M6 bolts run upright through a hollow frame beam on a drone and clamp its handles and landing gear to it. The beam is 72 mm high with thin side walls, and would be squeezed in by the clamp of about 6 kN; this part has to take that force. Measured from the beam's lower face, there are holes of 10.2 mm through the top and bottom ribs, in line with each bolt. A flat plate already closes the lower face when the part goes in from above, and another then closes the upper one. Moisture can collect inside. Eight go into every machine, 3,200 a year.

A plain tube round the bolt carries the clamp from plate to plate. It is cut to the beam's full 72 mm, so the plates bear on the tube and the beam together and the walls don't buckle.

The 10 mm outside passes the 10.2 mm holes, and the ribs then keep it upright. A 1.5 mm wall leaves a 7 mm bore, an easy fit for an M6 bolt. Its section is 40 mm², so 6 kN gives 150 MPa, well under the yield of 6061-T6. Drawn tube comes in this size and only has to be sawn, which keeps 3,200 a year cheap. Anodising protects it from the damp.

The part in CadQuery (millimetres):

```python
"""Beam spacer."""

import cadquery as cq

BEAM_H = 72
SPACER_D = 10
SPACER_WALL = 1.5

outside = SPACER_D
inside = SPACER_D - 2 * SPACER_WALL
length = BEAM_H

result = cq.Workplane("XY").circle(outside / 2).circle(inside / 2).extrude(length)
```
